An underwater inspection vehicle of 21 kg stands on two runners and slides on them over rock, concrete and boat decks. This is the port runner; it also ties the lower frame together.

Datum: x runs aft from mid-length, z up from the floor. All joints are M6, 19 mm above the floor, on the runner's inner face, 175 mm from the centre line.

- Two posts: x = -240, -216, 160 and 184.
- Four cross members: x = -280, -115, 30 and 266.
- Three ballast blocks of 0.44 kg: x = -169, -66 and -16.
- Zinc anode: x = 113. A countersunk toothed washer under its screw lifts the head by 0.57 mm.
- Posts and cross members end 4 mm above the floor, the ballast blocks 3 mm. Under the cross members hang the button heads of the housing's cradle screws, M6, 0.7 mm above the floor, and of the rear camera's screws, M5, 1.25 mm above it. None of these may touch the floor.
- The outer side slides along walls, so nothing may catch there; nor may the ends hook ropes.
- Carries the whole weight, 205 N, on one stone between joints.
- Stays under a float 650 mm long.
- Salt water; 60 a year.

The runner has to be stiff upward, smooth outside and cheap to replace. A flat bar on edge does that: 5 mm thick and 30 mm high, cut by laser from 5052, which stands salt water and bends well.

The posts are the stiff supports, and 376 mm lie between them, from x = -216 to 160. With 205 N in the middle the stress is 205 × 376 / 4 / 750 mm³ = 26 MPa. The countersunk hole at x = -16 leaves 590 mm³, and a stone under it gives 205 × 200 × 176 / 376 / 590 mm³ = 33 MPa. 5052-H32 yields at about 190 MPa, so wear and knocks matter more than strength. The lower 4 mm stands below the posts and cross members, but not all of it can wear: as drawn, the heads of the cradle screws touch the floor once 0.7 mm is gone. Before the runner is made, the cross members must be countersunk from below for ISO 10642 screws, M6 × 20 at the cradles and M5 × 16 at the rear camera. Then 3 mm can wear off before the ballast blocks touch.

Both ends turn inward, 42 mm deep, round a 10 mm inside radius. A rope or chain then meets a curve instead of a cut end. The tips of the returns have 5 mm corners.

All twelve holes are countersunk from outside, and no screw head stands proud, so none catches on a wall. In a countersink like the others, the anode's screw head, on its toothed washer, would stand 0.57 mm proud and could catch. So its countersink goes 0.6 mm deeper, to 14.6 mm across at the face. The bar is 640 mm long and stays under the float.

The part in build123d (millimetres):

```python
"""Port skid."""

import functools
from build123d import *

CLEAR = {1.6: 1.8, 2: 2.4, 3: 3.4, 4: 4.5, 5: 5.5, 6: 6.6, 10: 10.5}
SINK = 2.24  # ISO 10642 head over thread diameter
BAR_T = 5
SKID_L, SKID_H, SKID_RETURN, SKID_BEND, SKID_BOLT_Z = 640, 30, 42, 10, 19
POST_X = (-228, 172)
POST_BOLTS = 24
END_CROSS_X = (-280, 266)
CRADLE_X = (-115, 30)
BALLAST_X = {-1: (-169, -66, -16), 1: (-169, -16, 221)}  # port and starboard: level to 2 degrees, and just afloat in fresh water
ANODE_X, ANODE_SINK = 113, 0.6  # its countersink goes deeper, since a toothed washer lifts the screw's head by 0.57


def outline(*corners):
    """A closed sketch through corners (x, y) or (x, y, radius)."""
    with BuildSketch() as sketch:
        Polygon(*[c[:2] for c in corners], align=None)
        for x, y, radius in (c for c in corners if len(c) > 2):
            fillet(sketch.vertices().sort_by_distance((x, y, 0))[0], radius)
    return sketch.sketch


def half_section(*corners):
    """The half section of a turned piece through corners (diameter, z) or (diameter, z, chamfer)."""
    with BuildSketch() as sketch:
        Polygon(*[(c[0] / 2, c[1]) for c in corners], align=None)
        for d, z, size in (c for c in corners if len(c) > 2):
            chamfer(sketch.vertices().sort_by_distance((d / 2, z, 0))[0], size)
    return Plane.XZ * sketch.sketch


def channel(width, legs, t, radius):
    """The section of a bent U: its back lies on y = 0 and its legs rise along y."""
    w = width / 2
    return outline((-w, legs), (-w, 0, radius + t), (w, 0, radius + t), (w, legs), (w - t, legs), (w - t, t, radius), (t - w, t, radius), (t - w, legs))


@functools.cache
def countersunk(d, depth, deeper=0):
    """A clearance hole for an ISO 10642 screw, down from z = 0; its countersink can go deeper than the head."""
    with BuildPart() as hole:
        revolve(half_section((0, 0.5), (SINK * d + 1 + 2 * deeper, 0.5), (CLEAR[d], (CLEAR[d] - SINK * d) / 2 - deeper), (CLEAR[d], -depth), (0, -depth)), Axis.Z)
    return hole.part


def facing(point, way, x_dir=None):
    """A place whose z points that way."""
    return Location(Plane(origin=point, x_dir=x_dir, z_dir=way))


def pair(middle, apart):
    return [middle - apart / 2, middle + apart / 2]


JOINT_BOLT_X = [x for p in POST_X for x in pair(p, POST_BOLTS)] + [*END_CROSS_X, *CRADLE_X]


def skid_holes(side):
    """On the skid's outer face, all but the anode's."""
    along = JOINT_BOLT_X + list(BALLAST_X[side])
    return [facing((x, 0, SKID_BOLT_Z), (0, side, 0)) for x in along]


side = -1

with BuildPart() as bar:
    extrude(Rot(0, 0, 90 + 90 * side) * channel(SKID_L, SKID_RETURN, BAR_T, SKID_BEND), amount=SKID_H)
    fillet(bar.edges().filter_by(Axis.X).group_by(Axis.Y)[-1 if side < 0 else 0], 5)
    with Locations(*skid_holes(side)):
        add(countersunk(6, BAR_T), mode=Mode.SUBTRACT)
    if side < 0:  # the port skid also carries the anode
        with Locations(facing((ANODE_X, 0, SKID_BOLT_Z), (0, side, 0))):
            add(countersunk(6, BAR_T, ANODE_SINK), mode=Mode.SUBTRACT)

result = bar.part
```
